Job: bring the 24 V DC input from a wire clamp to a circuit board, and pass it to a bridging contact that feeds the next socket. One socket draws about 20 mA, and a bridged row stays under 1 A.

Datum: centre of the board's 1.5 mm hole, x outward, z up, y from the clamp's middle plane towards the board, in mm.

- Board: faces at y 7.65 and 8.45.
- Room for the bar: y −2.55 to 2.55. The plate beyond, to y 4.95, has a 2.1 hole in line with the board's.
- Clamp screw's tip: (12.8, 2.6), thrust 1,100 N, leaning 10° outward at the top. A tongue here passes through a yoke 5 long with a 3.2 window; the wire presses from below. A 0.9 wall stands 2.65 inward, under the tongue.
- Bridging seat: (6.0, −9.6), facing outward and 15° up, 2.4 wide.

Yearly need: 600,000.

The current is tiny; the clamp and the long reach to the board set the metal. I use 0.8 mm copper strip, stamped and tinned, which takes solder and a weld.

A flat frame lies on the side of the room away from the board. Its three tabs all rise towards the board, so they bend in one direction.

The first tab becomes the solder pin. It narrows from 2.4 to 1.0 mm before it reaches the plate. Its section of 1.0 × 0.8 mm has a diagonal of 1.28 mm and so enters the 1.5 mm hole. The tip stands 0.9 mm beyond the board for the solder fillet.

The second is the clamp's tongue, 2.8 mm wide and ending 2.5 mm outward of the screw, with two grooves 0.2 mm deep against the wire. The third is a plain 2.4 mm seat for the bridging contact, on a branch that leaves the main run downward. The frame's leg passes 4.85 mm inward of the screw, behind the plastic wall.

The model, in FreeCAD:

```python
"""Input bar. The datum, the centre of the board's hole, lies at x 14.3, z 52.54; y 0 is the clamp's middle plane."""

import math
import FreeCAD as App
import Part
from FreeCAD import Vector

WIDTH = 14
WALL = 0.7
ROW = 3.75  # relay pins and terminals stand in two rows 7.5 apart
FACE = WIDTH / 2
INSIDE = FACE - WALL
LAYER = 2 * (INSIDE - ROW)
RIB = 0.9
PLAY = 0.1
CENTRE, TIER_X, TIER_Z, TILT = 4, 24.8, 64.7, 10
JUMPER_AT, JUMPER_SLOPE, JUMPER_SEAT = Vector(-1.2, 0, -19.8), 15, 7.6
BAY_X = -11.7
X_NO = BAY_X + 1.7
TONGUE_TOP = -9.7
TONGUE_W = 2.8
YOKE_L = 5
GROOVE_L, GROOVE_W, GROOVE_DEPTH, GROOVE_PITCH = 1.6, 0.5, 0.2, 1.8
BAR_T, BAR_W, BAR_R, BAR_CORNER = 0.8, 2.4, 0.7, 0.4
BEND, TAB_H = BAR_R + BAR_T, LAYER - 2 * PLAY
POCKET = YOKE_L / 2 + 0.15
LEG = POCKET + RIB + PLAY + BAR_W / 2
BOARD_Y = 3.9
BOARD_T = 0.8
PIN_TIP = BOARD_Y + BOARD_T + 0.9

X_AXIS, Y_AXIS = Vector(1, 0, 0), Vector(0, 1, 0)
station = Vector(CENTRE + TIER_X, 0, TIER_Z)
tier = App.Placement(station, App.Rotation(Y_AXIS, TILT))
jumper = App.Placement(station + JUMPER_AT, App.Rotation(Y_AXIS, -JUMPER_SLOPE))
jumper_seat = jumper * App.Placement(Vector(-JUMPER_SEAT, 0, 0), App.Rotation(Y_AXIS, 90))


def on(place, points):
    """A profile given about a place, as it lies in the side view."""
    placed = [place.multVec(Vector(u, 0, w)) for u, w in points]
    return [(p.x, p.z) for p in placed]


def shifted(path, by):
    """The path moved to its left."""
    corners = [Vector(x, z, 0) for x, z in path]
    ways = [(b - a).normalize() for a, b in zip(corners, corners[1:])]
    ways = [ways[0], *ways, ways[-1]]
    return [corner + Vector(-(a + b).y, (a + b).x, 0) * (by / (1 + a.dot(b)))
            for corner, a, b in zip(corners, ways, ways[1:])]


def band(path, width):
    """A strip of the bar along a path."""
    outline = shifted(path, -width / 2) + shifted(path, width / 2)[::-1]
    points = [Vector(p.x, -TAB_H / 2, p.y) for p in outline]
    return Part.Face(Part.makePolygon(points + points[:1])).extrude(Vector(0, BAR_T, 0))


def plate(points):
    """A tab about its seat, with the corners that have a radius rounded."""
    corners = [Vector(p[0], p[1] - TAB_H / 2, 0) for p in points]
    solid = Part.Face(Part.makePolygon(corners + corners[:1])).extrude(Vector(0, 0, -BAR_T))
    for p, corner in zip(points, corners):
        if len(p) == 3:
            middle = corner - Vector(0, 0, BAR_T / 2)
            solid = solid.makeFillet(p[2], [e for e in solid.Edges if (e.CenterOfMass - middle).Length < 1e-4])
    return solid


EDGE = BAR_W / 2
SEAT_TAB = [(-EDGE, BEND), (EDGE, BEND), (EDGE, TAB_H, BAR_CORNER), (-EDGE, TAB_H, BAR_CORNER)]
TONGUE_TAB = [(-EDGE, BEND), (EDGE, BEND), (EDGE, 1.6), (2.1, 1.6), (2.1, (TAB_H - TONGUE_W) / 2, BAR_CORNER),
              (LEG + YOKE_L / 2, (TAB_H - TONGUE_W) / 2, BAR_CORNER), (LEG + YOKE_L / 2, (TAB_H + TONGUE_W) / 2, BAR_CORNER),
              (2, (TAB_H + TONGUE_W) / 2), (2, TAB_H, BAR_CORNER), (-EDGE, TAB_H, BAR_CORNER)]
STUB, JOG = 2.6, 1.4

clamp_leg = on(tier, [(-LEG, TONGUE_TOP - BEND), (-LEG, -13.2)])
RUN = clamp_leg[1][1]


def jumper_leg():
    """Back from the seat, then up to the main run with a jog outward."""
    reach = (X_NO + JOG - (CENTRE - TIER_X - JUMPER_AT.x)) / math.cos(math.radians(JUMPER_SLOPE))
    seat, (x, z) = on(jumper, [(-JUMPER_SEAT - BEND, 0), (-reach, 0)])
    return [seat, (x, z), (x, z + 4.5), (x + JOG, z + 4.5 + JOG), (x + JOG, RUN)]


def solder_tab(x, z):
    """A pin that reaches through the board from the frame's end at x, z."""
    shoulder, tip = 4.1, PIN_TIP + ROW + TAB_H / 2
    half = [(EDGE, BEND), (EDGE, shoulder - 0.2), (0.5, shoulder), (0.5, tip, 0.3)]
    other = [(-u, *rest) for u, *rest in half]
    return App.Placement(Vector(x - BEND, 0, z), App.Rotation(Y_AXIS, -90)), [*half, *other[::-1]]


branch = jumper_leg()
INPUT_END = (branch[-1][0] - STUB, RUN)
paths = [clamp_leg + [INPUT_END], branch]
tabs = [(tier * App.Placement(Vector(-LEG, 0, TONGUE_TOP), App.Rotation()), TONGUE_TAB),
        solder_tab(*INPUT_END),
        (jumper_seat, SEAT_TAB)]

frame = band(paths[0], BAR_W).fuse(band(paths[1], BAR_W)).removeSplitter()
roots = [seat.multVec(Vector(0, (BAR_T - TAB_H) / 2, -BEND)) for seat, _ in tabs]
corners = [e for e in frame.Edges
           if abs(e.tangentAt(e.FirstParameter).y) > 0.9
           and min((e.CenterOfMass - root).Length for root in roots) > EDGE + PLAY]
bar = frame.makeFillet(BAR_CORNER, corners)

for seat, points in tabs:
    tab = plate(points)
    if points is TONGUE_TAB:  # serrations that bite the wire
        for x in (LEG - GROOVE_PITCH / 2, LEG + GROOVE_PITCH / 2):
            tab = tab.cut(Part.makeBox(GROOVE_W, GROOVE_L, 2 * GROOVE_DEPTH,
                                       Vector(x - GROOVE_W / 2, -GROOVE_L / 2, -BAR_T - GROOVE_DEPTH)))
    y = BEND - TAB_H / 2
    root = Part.Face(Part.makePolygon([Vector(-EDGE, y, -BAR_T), Vector(EDGE, y, -BAR_T), Vector(EDGE, y, 0),
                                       Vector(-EDGE, y, 0), Vector(-EDGE, y, -BAR_T)]))
    bend = root.revolve(Vector(0, y, -BEND), X_AXIS, 90)
    for piece in (bend, tab):
        bar = bar.fuse(piece.transformed(seat.toMatrix()))

result = bar.removeSplitter()
Part.show(result)
```
